Our single-phase charging inlet leaves two of its contact positions empty. Close them, so that rain in the front wells cannot reach the wiring behind; that makes 40,000 pieces a year.

Take the step in the housing as zero. Toward the front, a 6.2 mm hole runs 2.5 mm to the well's floor, and nothing may stand up from that floor. Toward the back there is an 8.3 mm bore, 6 mm deep, slightly wider at its mouth. A retainer tube of 6.0 mm bore and 8.8 mm outside diameter ends 6.3 mm behind the step and keeps the piece in. Use the 6 × 1.5 O-ring we already buy. There is no load beyond splashed water.

With no current and hardly any load, this is a small injection moulding in PC-ABS V0, which is flame retardant like its surroundings should be.

A moulded groove for the O-ring would put a parting line across the sealing face. Instead, the plug has a plain step. The ring sits on a neck of about 6 mm, in a 2 mm space between the plug's step and the housing's. Radially it has (8.3 − 6) / 2 = 1.15 mm, so it is squeezed 23%.

The neck ends 2.5 mm ahead of the step, flush with the well's floor. The collar is 8.1 mm across, widens slightly toward the back like its bore, and ends at 6 mm, leaving 0.3 mm to the retainer tube.

Toward the front, only the O-ring stops the plug. The ring's section of 1.77 mm² needs just 1.77 / 1.15 = 1.54 mm of the 2 mm space, so a hard push can leave the neck almost 0.5 mm proud of the well's floor, which is not allowed. Press the plug in with a flat punch 12 mm across: it lands on the rim of the 8.3 mm bore when the collar is level with it, and the neck is then flush.

A 3.2 mm hole from the back cores the plug to even out its walls. It stops 1.4 mm short of the front.

The part in CadQuery (millimetres):

```python
"""Blind plug. Stands in for a power pin, with the same O-ring; it ends flush with the well's floor."""

from math import radians, tan
import cadquery as cq

WALL, DRAFT = 2.5, 0.6
POWER = dict(pin=6, groove=2, seat=8.3, play=0.2)
PIN_COLLAR_L = 6
PLUG_CORE_D = 3.2
TUBE_WALL = 1.4


def lean(length, draft=DRAFT):
    return length * tan(radians(draft))


pin_r = (POWER["pin"] - lean(PIN_COLLAR_L)) / 2
seat_r = (POWER["seat"] - POWER["play"]) / 2
core_r = PLUG_CORE_D / 2
seat_z = -POWER["groove"]
floor_z = WALL - TUBE_WALL

# Half section, turned about Z
plug = (
    cq.Workplane("XZ")
    .polyline([
        (0, WALL),
        (pin_r, WALL),
        (pin_r + lean(WALL - seat_z), seat_z),
        (seat_r, seat_z),
        (seat_r + lean(seat_z + PIN_COLLAR_L), -PIN_COLLAR_L),
        (core_r, -PIN_COLLAR_L),
        (core_r - lean(floor_z + PIN_COLLAR_L), floor_z),
        (0, floor_z),
    ])
    .close()
    .revolve(360, (0, 0, 0), (0, 1, 0))
)

result = plug
```
